Design the swinging hook that an air cylinder uses to press down a reactor's lid. Distances are from the hook's pivot axis; "inward" is toward the lid.

- Pivot: a 12 mm pin across a bracket gap 45 mm wide, whose floor lies 15 mm below the axis
- Lid: upper face 76 mm above the pivot, edge 74 mm inward; it may be touched as far as 89 mm inward
- Chamber under the lid: its wall stands 44 mm inward, up to 54 mm above the pivot
- Drive: rollers of 16 mm on a pin that rises straight up, 16 mm inward, from 19 mm (open) to 44 mm (shut) above the pivot; 415 N
- The pin sits in a round rod head, 14 mm thick, in the middle of the gap; the head ends 10 mm above the pin's axis
- Press with at least 1 kN; when open, clear the lid's edge by 15 mm
- 120 a year

The cylinder gives 415 N and the lid needs 1 kN, so the hook must multiply. Its slot leans 10° from the rollers' path. They press on it with 415 / sin 10° = 2.4 kN at 40.6 mm from the pivot, and the tip acts at about 79 mm: 1.2 kN before friction. The tip slides inward on the lid as it presses, so tip and pivot must be greased: a friction of 0.15 leaves 1.04 kN, but dry steel at 0.4 only 0.8 kN, which is too little. The same slot swings the hook by 20°, which takes the tip 22 mm clear of the lid.

The hook is 44 mm wide, milled from 42CrMo4. A 21 mm gap splits its lower part into two cheeks, so the rod head rises between them and each side carries a roller.

Each roller bears on 11.5 mm of slot, with about 680 MPa of contact pressure. Soft stainless would dent, so the steel is nitrided. The tip reaches 83 mm inward and bears on about 8 mm of the lid. Two 6 mm cross holes locate the hook in fixtures.

CAD program (build123d, mm):

```python
"""Clamp hook, drawn as it stands on the shut lid.

x runs outward from the reactor's axis and z upward; the hook's pivot axis lies at x = 404, z = 186.
"""

import math
from build123d import *

TOOLING_D = 6
HOOK_TOOLING = [(385, 303), (420, 290)]
LID_TOP = 262
ARM_INSIDE_R = 8.5
STROKE = 25
CLAMP_ROD_R = 388
BRACKET_Z = 160
BRACKET_REACH = 468
HOOK_PIVOT, HOOK_PIVOT_D, HOOK_BOSS_R, HOOK_W, HOOK_GAP, HOOK_TIP_R, HOOK_THROAT_R = (404, 186), 12, 13, 44, 21, 321, 364
HOOK_FORK_Z, HOOK_ROOM_TOP, HOOK_ROOT_R = 196, 243, 1.5
HOOK_BACK = [(359, 310), (394, 317), (444, 292), (456, 247), (419, 219, ARM_INSIDE_R)]
CAM_PIN_Z = 205
CAM_ANGLE = 10
ROLLER_D = 16
LOW = (Align.CENTER, Align.CENTER, Align.MIN)
CUT = Mode.SUBTRACT


def polar(r, azimuth):
    return r * math.cos(math.radians(azimuth)), r * math.sin(math.radians(azimuth))


def about(middle, width):
    return middle - width / 2, middle + width / 2


def seat(point, way):
    return Plane(origin=point, z_dir=way).location


CAM_IN, CAM_UP = HOOK_PIVOT[0] - CLAMP_ROD_R, CAM_PIN_Z - HOOK_PIVOT[1]
CAM_OFFSET = Vector(CAM_IN, CAM_UP + STROKE).dot(Vector(polar(1, CAM_ANGLE)))
HOOK_SWING = math.degrees(math.atan2(CAM_UP, CAM_IN) - math.acos(CAM_OFFSET / math.hypot(CAM_IN, CAM_UP))) - CAM_ANGLE
HOOK_OPEN = Pos(HOOK_PIVOT[0], 0, HOOK_PIVOT[1]) * Rot(0, HOOK_SWING, 0) * Pos(-HOOK_PIVOT[0], 0, -HOOK_PIVOT[1])


def block(xs, ys, zs, mode=Mode.ADD, r=0):
    """A box between two x, two y and two z; r rounds its upright edges."""
    with BuildSketch(Plane.XY.offset(zs[0])) as plan:
        with Locations((sum(xs) / 2, sum(ys) / 2)):
            Rectangle(xs[1] - xs[0], ys[1] - ys[0])
        if r:
            fillet(plan.vertices(), r)
    extrude(plan.sketch, amount=zs[1] - zs[0], mode=mode)


def rod(d, start, way, length, mode=Mode.ADD):
    with Locations(seat(start, way)):
        Cylinder(d / 2, length, align=LOW, mode=mode)


def outline(points, r=0):
    """A polygon whose corners are rounded by r, or by the third number of their point."""
    corners = [tuple(point[:2]) for point in points]
    radii = [point[2] if len(point) > 2 else r for point in points]
    area = sum(a[0] * b[1] - a[1] * b[0] for a, b in zip(corners, [*corners[1:], corners[0]]))
    with BuildSketch() as shape:
        Polygon(*(corners if area > 0 else corners[::-1]), align=None)
        for radius in set(radii) - {0}:
            fillet([shape.vertices().sort_by_distance(corner)[0] for corner, each in zip(corners, radii) if each == radius], radius)
    return shape.sketch


back = HOOK_BACK
holes = HOOK_TOOLING

r, z = HOOK_PIVOT
shut = Vector(CLAMP_ROD_R, CAM_PIN_Z + STROKE)
opened = (HOOK_OPEN.inverse() * Pos(CLAMP_ROD_R, 0, CAM_PIN_Z)).position
opened, heel = Vector(opened.X, opened.Z), (HOOK_THROAT_R, z + 6)

def on_boss(corner, turn):
    """Where a tangent from the corner touches the boss."""
    spoke = Vector(corner[:2]) - Vector(HOOK_PIVOT)
    return tuple(Vector(HOOK_PIVOT) + spoke.normalized().rotate(Axis.Z, turn * math.degrees(math.acos(HOOK_BOSS_R / spoke.length))) * HOOK_BOSS_R)[:2]

with BuildPart() as hook:
    with BuildSketch(Plane.XZ) as side:
        add(outline([on_boss(heel, 1), heel, (HOOK_THROAT_R, LID_TOP, ARM_INSIDE_R), (HOOK_TIP_R, LID_TOP), (HOOK_TIP_R, LID_TOP + 7), *back, on_boss(back[-1], -1)]))
        with Locations(HOOK_PIVOT):
            Circle(HOOK_BOSS_R)
            Circle(HOOK_PIVOT_D / 2 + 0.05, mode=CUT)
        with Locations((shut + opened) / 2):
            SlotCenterToCenter((shut - opened).length + 2, ROLLER_D + 0.1, rotation=90 - CAM_ANGLE, mode=CUT)
    extrude(amount=HOOK_W / 2, both=True)
    for out, up in holes:
        rod(TOOLING_D, (out, -HOOK_W / 2, up), (0, 1, 0), HOOK_W, CUT)
    for end, top in ((BRACKET_REACH, HOOK_FORK_Z), (CLAMP_ROD_R + HOOK_GAP / 2, HOOK_ROOM_TOP)):  # the rod head rises between two cheeks
        with BuildPart(mode=CUT) as room:
            block((HOOK_TIP_R, end), about(0, HOOK_GAP), (BRACKET_Z, top), r=HOOK_GAP / 2 - 0.1)
            fillet(room.edges().group_by(Axis.Z)[-1], HOOK_ROOT_R)

result = hook.part
```
